- Steadies two light pieces of refrigerant pipework against a compressor's 47.5 Hz shaking: a filter drier (32 g) and a coiled capillary tube (about 90 g).
- Datum: distances out from the left side wall's inner face, heights from the unit's underside, depths from the plane on which both pipe clips seat.
- Drier clip: M4, 23.8 mm out, at height 160. The drier is 19 mm thick and stands upright behind the plane, its axis 45.8 mm out.
- Capillary clip: M4, 15.8 mm out, at height 78. This clip and its bundle of turns begin 25.2 mm out and straddle the seating plane.
- Both screws are driven from behind.
- Place: the outdoor bay, where rain gets in.
- 2,000 a year.

Both clips seat on one plane near the wall, so a single angle can hold them. I make it of galvanised steel, laser cut with one bend. An 18 mm leg is spot-welded to the wall, and the stay is powder coated with the case.

The pieces weigh only 0.12 kg together, so stiffness counts more than strength. Sheet of 2 mm is (2 / 1.2)³ = 4.6 times as stiff as 1.2 mm.

The face is 102 mm high, which leaves 10 mm beyond each screw. At the top it reaches 30.8 mm from the wall, 7 mm past the drier's screw. At that width it would run into the capillary's clip, which lies at the same depth. So below height 150 I cut it back to 22.8 mm, and 2.4 mm stay free.

Two 5.4 mm holes take M4 clinch nuts from the front, because the screws come from behind.

CAD program (OpenSCAD, mm):

```openscad
// Drier stay. An angle on the left side that carries the clips of drier and capillary; its lower part is cut back for the capillary's turns.
// x runs right from the unit's middle, y back from the face of its covers, z up from its underside.
// The wall's inner face is at x = -252.8, and the clips seat on y = 99.

$fn = 96;

SHEET = 1.2;  // every bend has an inside radius of one thickness
WELD_FLANGE = 18;
NUT_LAND = 10;
NUT_HOLE = 5.4;
WIDTH = 508;
HALF = WIDTH / 2;
INNER = HALF - SHEET;
CAPILLARY = [4, 1, 28];
CAPILLARY_Z = 50;
DRIER_Y = 110;
DRIER_Z = 110;
DRIER_D = 19;
DRIER_L = 100;
P_CLIP_BAND = 0.6;
P_CLIP_LINER = 0.9;
P_CLIP_T = P_CLIP_BAND + P_CLIP_LINER;
DRIER_STAY_T = 2;
DRIER_STAY_Y = DRIER_Y - DRIER_D / 2 - P_CLIP_T;
DRIER_STAY_LAND = 7;
DRIER_SCREW = [-229, DRIER_Z + DRIER_L / 2];  // x, z
BUNDLE_SCREW = [-237, CAPILLARY_Z + CAPILLARY[2]];
DRIER_STAY_SCREWS = [DRIER_SCREW, BUNDLE_SCREW];

low = BUNDLE_SCREW[1] - NUT_LAND;
high = DRIER_SCREW[1] + NUT_LAND;
eps = 0.01;

function arc(centre, r, from, to, steps = $fn / 4) =
    [for (i = [0 : steps])
        let (a = from + (to - from) * i / steps)
        centre + r * [cos(a), sin(a)]];

// The angle seen from above: the sheet at y, its weld flange forward at the left.
module angle_profile(left, right, y, length, t) {
    centre = [left + 2 * t, y - 2 * t];
    polygon(concat(
        [[right, y]],
        arc(centre, 2 * t, 90, 180),
        [[left, y - length], [left + t, y - length]],
        arc(centre, t, 180, 90),
        [[right, y - t]]
    ));
}

// Round holes through the sheet whose back is at y.
module pierce(y, points, d, t) {
    for (p = points)
        translate([p[0], y + eps, p[1]])
            rotate([90, 0, 0])
                cylinder(d = d, h = t + 2 * eps);
}

difference() {
    translate([0, 0, low])
        linear_extrude(height = high - low)
            angle_profile(-INNER, DRIER_SCREW[0] + DRIER_STAY_LAND, DRIER_STAY_Y, WELD_FLANGE, DRIER_STAY_T);

    // room for the capillary's turns
    translate([BUNDLE_SCREW[0] + DRIER_STAY_LAND, DRIER_STAY_Y - DRIER_STAY_T - eps, low - eps])
        cube([WELD_FLANGE, DRIER_STAY_T + 2 * eps, high - low - 2 * NUT_LAND + eps]);

    pierce(DRIER_STAY_Y, DRIER_STAY_SCREWS, NUT_HOLE, DRIER_STAY_T);
}
```
